Sensor leads bend inside the hollow arm of a forklift's boom. Fitters need to reach that bend through the arm's roof, and the opening must be closed again afterwards.

- Datum: the centre of the opening, on the roof's surface.
- The roof is flat sheet, 200 mm wide here, sloping 9.5° along the arm.
- Opening: 144 mm across and 178 mm along the arm, with 15 mm corners.
- Four M5 nuts sit under the roof at ±83 mm across and ±100.4 mm along.
- Nothing may overhang the roof's sides.
- It carries only its own weight and the truck's vibration.
- Dry hall, some dust from above; seen from the racks, painted like the boom.
- Opened a few times in the truck's life. 30 a year.

A flat lid on top of the roof is enough. The hall is dry, so it needs no raised rim or seal, and a lap all round keeps dust out.

The plate is 188 x 223 mm, which laps the opening by 22 mm on each side and stays 6 mm inside the roof's edges. The screws sit in the middle of the lap, with their centres 11 mm from the plate's edges. Corners have an 8 mm radius, to be safe for hands.

DC01 sheet of 2.28 mm stays flat between screws 166 and 201 mm apart, and the plate weighs about 0.75 kg. Laser cutting makes outline and holes in one pass, with no bend.

The four holes are 5.5 mm for M5. The plate is symmetrical, so it fits either way round. It is powder coated to match the boom.

The model, in CadQuery:

```python
"""Arm hatch.

x runs across the roof and y up its slope from the front end, so the opening's centre lies at (0, 861.8).
z = 0 is the middle of the sheet, whose underside lies on the roof.
"""

import math
import cadquery as cq


def cos(a):
    return math.cos(math.radians(a))


def shifted(points, by):
    return [(x + by[0], y + by[1]) for x, y in points]


COVER_T = 2.28
CLEARANCE = {3: 3.4, 4: 4.5, 5: 5.5, 6: 6.6, 8: 9, 10: 11, 12: 13.5, 16: 17.5, 20: 22}
BOOM_SLOPE = 9.5
BOOM_NOSE = (190, 2436)
ARM_X = 100
HATCH_LAP, HATCH_MARGIN = 22, 6  # how far the plate laps the opening, and stays inside the roof's sides
ARM_HATCH = (2 * (ARM_X - HATCH_MARGIN), 220)
ARM_HATCH_Y = 1040


def on_roof(corners):
    """From the truck's plan onto the slope of the roof."""
    return [(x, (y - BOOM_NOSE[0]) / cos(BOOM_SLOPE)) for x, y in corners]


def arm_hatch(inset):
    x, y = (size / 2 - inset for size in ARM_HATCH)
    return on_roof(shifted([(-x, -y), (x, -y), (x, y), (-x, y)], (0, ARM_HATCH_Y)))


corners = arm_hatch

plate = (
    cq.Workplane("XY")
    .workplane(offset=-COVER_T / 2)
    .polyline(corners(0))
    .close()
    .extrude(COVER_T)
    .edges("|Z")
    .fillet(8)
    .faces(">Z")
    .workplane(origin=(0, 0, 0))
    .pushPoints(corners(HATCH_LAP / 2))
    .hole(CLEARANCE[5])
)

result = plate
```
